This seal keeps water out between a screwed nylon plug and the flat plastic face of a junction box, at up to 2 m depth and from -50 to +100 °C. From that face, which has a 20.3 mm hole in its middle, the plug's stop step is 22 mm across and 1.15 mm high; above it the plug's head is 25.5 mm across and the recess round it 31.5 mm. The seal must stay on the plug when the plug is taken out, and 200,000 a year are needed.

When the plug reaches its stop, 1.15 mm of height is left for the seal. A 1.5 mm strip is then squeezed by 0.35 mm, or 23%, enough for a face seal without overloading it. The 21.5 mm bore stretches by 2.3% over the 22 mm step, so the washer stays on the plug. Its outside matches the 25.5 mm head. That leaves a ring 2 mm wide, with space in the recess for the rubber to bulge outward.

Silicone stays elastic over the whole temperature range; I take 70 Shore A so that so narrow a ring keeps its shape while the plug turns on it. The part is flat, so a steel-rule die cuts bore and outside in one stroke from strip, and no rubber mould is needed.

The model, in CadQuery:

```python
"""Plug washer."""

import cadquery as cq

PLUG_D = 25.5
WASHER_BORE, WASHER_T = 21.5, 1.5  # 70 Shore A, stretched over the step

result = (
    cq.Workplane("XY")
    .circle(PLUG_D / 2)
    .circle(WASHER_BORE / 2)
    .extrude(WASHER_T)
)
```
